Background: a multirotor stands on two tubular legs. Each plugs into a socket held between two side plates, and must come out again for replacement.

Datum: the leg's axis, level with the side plates' screws.
- The side plates' inner faces are 31 mm apart. Each has two M3 screws, 10 mm to either side of the axis and square to it, reaching 4 mm into the socket.
- The leg is a 16 mm tube of brittle laminate with a 2 mm wall. Its end stops 2 mm above the datum and needs a firm stop there.
- In a hard landing the foot, 415 mm below, takes 103 N along the leg and 40 N across it, outboard (away from the aircraft's middle) in the plane parallel to the side plates, and springs up to 90 mm across.
- The leg must be gripped against pull and twist, and released with one hand key.

Two hundred sockets are needed a year.

The foot's 40 N at 415 mm makes nearly 17 N m, and its 103 N at 90 mm another 9, so the leg needs a long, close bore. I mill the socket from 7075, with a 16.05 mm bore running 26 mm up to a shoulder. The shoulder stops the tube's end on its 2 mm wall; a 12 mm hole continues through the top.

A crossbar 10 mm high and 31 mm wide fills the space between the side plates. Its M3 threads sit beside the bore, 4.8 mm deep.

Below it hangs a 21 mm collar with a lug for one M3 pinch screw. A plain lengthwise slit would leave the collar rooted in the stiff crossbar, and the screw would spend its force bending metal. So a second 1 mm slit runs across, to 2 mm past the leg's axis. It frees a band 9 mm high, which closes easily round the tube. The side of the collar that the leg bends against stays whole.

CAD program (CadQuery, mm):

```python
"""Leg socket. The leg enters from -z; +x is outboard."""

import math
import cadquery as cq

PITCH = {2.5: 0.45, 3: 0.5, 4: 0.7, 6: 1.0}
M3_CLEAR = 3.2
DRILL_POINT = 118
CLAMP_PLAY = 0.05
LEAD_IN = 0.3
BOOM_W = 25
CLAMP_WALL = 3
CLAMP_SIDE = BOOM_W / 2 + CLAMP_WALL
LEG_D = 16
COLLAR_D, LUG_W, LUG_SCREW, LUG_END, LUG_FILLET, SLIT = 21, 11, 13.5, 17, 3.3, 1
SOCKET_BLOCK, SOCKET_OUT, SOCKET_SCREWS, SOCKET_L, SOCKET_FLOOR, SOCKET_PINCH = 10, 14, 20, 24, 2, 20
SOCKET_WAY = 12
SOCKET_SAW = (40, -24, -25)  # the slitting saw's diameter and where its axis stops
SOCKET_BAND, BAND_ROOT = 9, 2  # a cross slit, sawn to past the leg's axis, frees this band of the collar for the pinch screw to close
CHEEK_THREAD = 4.8


def tapped_hole(size, depth):
    """A blind metric thread that opens towards +y, with the core drill's run-out and point."""
    core, drilled = (size - PITCH[size]) / 2, depth + 1.5 * PITCH[size]
    point = core / math.tan(math.radians(DRILL_POINT / 2))
    return (
        cq.Workplane("XY")
        .polyline([(0, 0), (size / 2, 0), (size / 2, -depth), (core, -depth), (core, -drilled), (0, -drilled - point)])
        .close()
        .revolve(360, (0, 0), (0, 1))
    )


def collar():
    """A round socket with its pinch lug, which points along -x."""
    lug = cq.Workplane("XY", origin=(-LUG_END, 0, -SOCKET_L)).box(LUG_END, LUG_W, SOCKET_L, centered=(False, True, False))
    return (
        cq.Workplane("XY")
        .circle(COLLAR_D / 2)
        .extrude(-SOCKET_L)
        .union(lug)
        .edges("|Z")
        .filter(lambda e: -COLLAR_D / 2 < e.Center().x < 0 and abs(e.Center().y) > 1)
        .fillet(LUG_FILLET)
    )


saw, saw_x, saw_z = SOCKET_SAW
socket = (
    cq.Workplane("XY", origin=((SOCKET_OUT - LUG_END) / 2, 0, 0))
    .box(SOCKET_OUT + LUG_END, 2 * CLAMP_SIDE, SOCKET_BLOCK)
    .union(collar())
    .faces("<Z")
    .workplane(origin=(0, 0, 0))
    .cskHole(LEG_D + CLAMP_PLAY, LEG_D + CLAMP_PLAY + 2 * LEAD_IN, 90, depth=SOCKET_L + SOCKET_FLOOR)
    .faces("<Z")
    .workplane(origin=(0, 0, 0))
    .hole(SOCKET_WAY, SOCKET_L + SOCKET_BLOCK)
)

for sx in (1, -1):
    cheek_hole = tapped_hole(3, CHEEK_THREAD).translate((sx * SOCKET_SCREWS / 2, CLAMP_SIDE, 0))
    socket = socket.cut(cheek_hole).cut(cheek_hole.mirror("XZ"))

pinch = cq.Workplane("XZ", origin=(-LUG_SCREW, -LUG_W / 2, -SOCKET_PINCH))
socket = socket.cut(pinch.circle(3 / 2).extrude(-LUG_W))
socket = socket.cut(pinch.circle(M3_CLEAR / 2).extrude(-LUG_W / 2))

slit = cq.Workplane("XZ").center(saw_x, saw_z - saw / 2).slot2D(2 * saw, saw, 90).extrude(SLIT / 2, both=True)
cross_slit = cq.Workplane("XY", origin=(BAND_ROOT - 2 * COLLAR_D, 0, SOCKET_BAND - SOCKET_L)).box(
    2 * COLLAR_D, 2 * COLLAR_D, SLIT, centered=(False, True, False)
)

result = socket.cut(slit).cut(cross_slit)
```
